- Roll control surface at the trailing edge of a small airplane's left wing; it swings 20° each way.
- Datum: hinge axis, 187 mm long, measured from its inner end. It lies 3 mm under the upper skin and is swept forward 17° toward the tip.
- It continues the wing's skin. At the axis the wing is 11.5 mm thick at the inner end and 8 mm at the outer; the trailing edge, 2.4 mm thick, lies 40 and 30 mm behind it.
- The wing's cut-out ends 0.4 mm ahead of the axis, and 0.8 mm beyond each end of it.
- Three bought hinges at 14, 76 and 170 mm: 2 mm shanks, 10 mm long, with 2.8 mm knuckles on the axis.
- Control horn at 65 mm, on the underside: 8 mm wide, from 6.7 to 25 mm behind the axis, with two tangs. A 2 × 100 mm carbon rod passes through the tangs, 12.5 mm behind the axis.
- Air load 0.025 N m; a jammed servo pushes the horn with 16 N.
- 6,000 a year.

At 8 to 11.5 mm thick, the surface can be solid foam and still weigh little, so it is moulded in one piece and drilled afterwards for its hinges.

The front edge decides the movement. A land 1 mm high sits 0.4 mm behind the axis, and from it the foam falls away at 23° above and below. That gives the 20° of travel with 3° to spare, and a gap of only 0.8 mm to the wing. Each end stops 0.8 mm short of the hinge line's end, for 1.6 mm of clearance.

The hinge bores are 2.1 mm, with countersinks 5 mm wide so that the knuckles can sit on the axis.

Foam alone would tear under 16 N at the horn. The horn therefore sits in a recess with a slot for each tang, and a groove across the underside takes the carbon rod. The rod spreads the push over 100 mm of the span.

The slots for the tangs leave only 1.1 mm of foam under the upper skin at the toe and 1.8 mm at the heel, too little to mould soundly. The mould therefore forms the recess and the groove only; the slots, 3.7 mm deep at the toe and 2.6 mm at the heel, are cut with a blade when the hinges are drilled. A stop on the blade keeps it out of the upper skin.

The part in FreeCAD (millimetres):

```python
"""Aileron left, drawn in its place on the airplane: x out along the left wing from the middle, y aft from the nose, z up.

The inner end of the hinge axis lies at (141, 393.5, 45.7).
"""

import math

import FreeCAD as App
import Part
from FreeCAD import Vector

WING_Z = 42
ROOT_X = 82  # the wing's root
EDGE = 1.2  # half the thickness of a trailing edge
GLUE = 0.1
PANEL = [(ROOT_X, 190, 455, 18.5, 12, WING_Z), (133, 184, 436.5, 16.8, 11, WING_Z), (332, 235, 364, 7.8, 5.1, WING_Z)]
BEVEL = 23
HINGE_GAP = 0.4
END_GAP = 1.6
HINGE_DEEP = 3
SHANK_D = 2
SHANK_L = 10
HINGE_SINK = 5
AILERON_IN, AILERON_OUT, AILERON_SLOPE = (141, 393.5), (319.5, 338.5), 6.5  # ends of the hinge; the fall of the skin there
AILERON_HINGES = (14, 76, 170)
STIFFENER_D = 2
STIFFENER_AFT = 12.5
AILERON_STIFFENER_L = 100
HORN_AT = 65  # along the aileron's hinge
HORN_EYE = (9.5, 14)
HORN_EYE_R = 2.8
HORN_END = 25
HORN_FOOT = 2
HORN_WALL = 1.5
TANG_DEEP = (3.7, 2.6)  # the horn's cheeks go on into the foam, at its toe and its heel; the stiffener is threaded through both
BALL_W = 5


def fullness(u):
    """An aerofoil's thickness at the share u of its chord, as a share of the greatest (NACA four-digit)."""
    return 10 * (0.2969 * math.sqrt(u) - 0.126 * u - 0.3516 * u ** 2 + 0.2843 * u ** 3 - 0.1036 * u ** 4)


def rise(u, height):
    return (height - EDGE * 0.3) * fullness(u) + EDGE * u


STATIONS = [(1 - math.cos(k * math.pi / 20)) / (1 - math.cos(0.7 * math.pi)) for k in range(15)]
ROUND = [(u, 1) for u in STATIONS[::-1]] + [(u, -1) for u in STATIONS[1:]]


def foil(points):
    """A section from the trailing edge round the nose and back, closed by the blunt trailing edge."""
    curve = Part.BSplineCurve()
    curve.interpolate(Points=points, Parameters=[float(k) for k in range(len(points))])
    return Part.Wire([curve.toShape(), Part.makeLine(points[-1], points[0])])


def foil_point(row, u, way):
    x, front, back, up, down, z = row
    return Vector(x, front + u * (back - front), z + way * rise(u, up if way > 0 else down))


def aerofoil(row):
    return foil([foil_point(row, u, way) for u, way in ROUND])


def along(a, b, x):
    """A row of sizes at x, on the straight line through two rows that begin with their own x."""
    return [p + (q - p) * (x - a[0]) / (b[0] - a[0]) for p, q in zip(a, b)]


def panel_row(x):
    return along(*(PANEL[:2] if x < PANEL[1][0] else PANEL[1:]), x)


def wing_surface(x, y):
    """Height of the wing's upper skin."""
    _, front, back, up, _, z = panel_row(x)
    return z + rise((y - front) / (back - front), up)


def panel_skin():
    return Part.makeLoft([aerofoil(r) for r in PANEL], True, True)


def block(x0, x1, y0, y1, z0, z1):
    return Part.makeBox(x1 - x0, y1 - y0, z1 - z0, Vector(x0, y0, z0))


def slab(outline, x0, x1):
    """A side view (y, z), drawn out across the airplane."""
    points = [Vector(x0, y, z) for y, z in outline]
    return Part.Face(Part.makePolygon(points + points[:1])).extrude(Vector(x1 - x0, 0, 0))


def trough(d, x0, x1, y, z, mouth):
    """A round-bottomed groove for a rod along x, open toward the height mouth."""
    r = d / 2 + GLUE
    way = math.copysign(1, mouth - z)
    corners = [Vector(x0, y - r, z), Vector(x0, y - r - 0.2, mouth), Vector(x0, y + r + 0.2, mouth), Vector(x0, y + r, z)]
    edges = [Part.makeLine(a, b) for a, b in zip(corners, corners[1:])]
    edges.append(Part.Arc(corners[-1], Vector(x0, y, z - way * r), corners[0]).toShape())
    return Part.Face(Part.Wire(edges)).extrude(Vector(x1 - x0, 0, 0))


def placed(shape, place):
    return shape.transformed(place.toMatrix())


def frame(origin, x_dir, z_dir):
    return App.Placement(origin, App.Rotation(x_dir, z_dir.cross(x_dir), z_dir, "XZY"))


def hinge_place(at):
    slope = App.Placement(Vector(0, 0, 0), App.Rotation(Vector(1, 0, 0), -AILERON_SLOPE))
    return HINGE * slope * App.Placement(Vector(at, 0, 0), App.Rotation(Vector(0, 1, 0), 180))


HINGE_ENDS = [Vector(x, y, wing_surface(x, y) - HINGE_DEEP) for x, y in (AILERON_IN, AILERON_OUT)]
HINGE_WAY = (HINGE_ENDS[1] - HINGE_ENDS[0]).normalize()
HINGE = frame(HINGE_ENDS[0], HINGE_WAY, Vector(0, 0, 1) - HINGE_WAY * HINGE_WAY.z)  # x along the left aileron's hinge, y aft
AILERON_HORN, *AILERON_PIVOTS = [hinge_place(at) for at in (HORN_AT, *AILERON_HINGES)]  # z toward the horn
STIFFENER = (STIFFENER_AFT, HORN_FOOT - STIFFENER_D / 2 - GLUE)  # just under the horn's foot


def hinge_bores(pivots):
    """The drilled holes for the hinges' shanks, aft of the axis."""
    r, sink = SHANK_D / 2 + GLUE / 2, HINGE_SINK / 2
    neck, aft = HINGE_GAP + sink - r, Vector(0, 1, 0)
    mouth = Part.makeCone(sink + HINGE_GAP, r, neck, Vector(0, 0, 0), aft)
    shank = Part.makeCylinder(r, SHANK_L + 0.2 - neck, Vector(0, neck, 0), aft)
    tip = Part.makeCone(r, 0, 0.6, Vector(0, SHANK_L + 0.2, 0), aft)
    bore = mouth.multiFuse([shank, tip])
    return [placed(bore, place) for place in pivots]


def bevels(half):
    """What is left of a control surface behind its hinge: a narrow land on the axis, and a bevel to either side."""
    far = HINGE_GAP + 19.5 * math.tan(math.radians(BEVEL))
    return slab([(far, -20), (HINGE_GAP, -0.5), (HINGE_GAP, 0.5), (far, 20), (100, 20), (100, -20)], -half, half)


def horn_pocket():
    """A recess for the horn's foot, which is moulded, and a slot for each of its tangs, cut afterwards."""
    outer, inner = BALL_W / 2 + HORN_WALL + GLUE, BALL_W / 2 - 2 * GLUE
    toe, heel, foot = HORN_EYE[0] - HORN_EYE_R - 0.2, HORN_END + 0.2, HORN_FOOT - GLUE
    tang = [(toe, foot), (toe + 0.4, foot - TANG_DEEP[0]), (heel - 0.3, foot - TANG_DEEP[1]), (heel, foot)]
    recess = slab([(toe, foot), (heel, foot), (heel + 2.4, 16), (toe - 2.4, 16)], -outer, outer)
    return recess, [slab(tang, inner, outer), slab(tang, -outer, -inner)]


def stiffener_groove(length):
    return trough(STIFFENER_D, -length / 2 - 0.5, length / 2 + 0.5, *STIFFENER, 12)


def aileron_moulding():
    """The aileron as it leaves the mould, without slots and bores."""
    recess, _ = horn_pocket()
    span = block(AILERON_IN[0] + END_GAP / 2, AILERON_OUT[0] - END_GAP / 2, 300, 480, 20, 70)
    aileron = panel_skin().common(span.common(placed(bevels(250), HINGE)))
    return aileron.cut(placed(recess.fuse(stiffener_groove(AILERON_STIFFENER_L)), AILERON_HORN)).removeSplitter()


def make_aileron_left():
    _, slots = horn_pocket()
    aileron = aileron_moulding()
    for slot in slots:  # cut with a blade, since the foam over them is too thin to mould
        aileron = aileron.cut(placed(slot, AILERON_HORN))
    for bore in hinge_bores(AILERON_PIVOTS):
        aileron = aileron.cut(bore)
    return aileron.removeSplitter()


result = make_aileron_left()
Part.show(result)
```
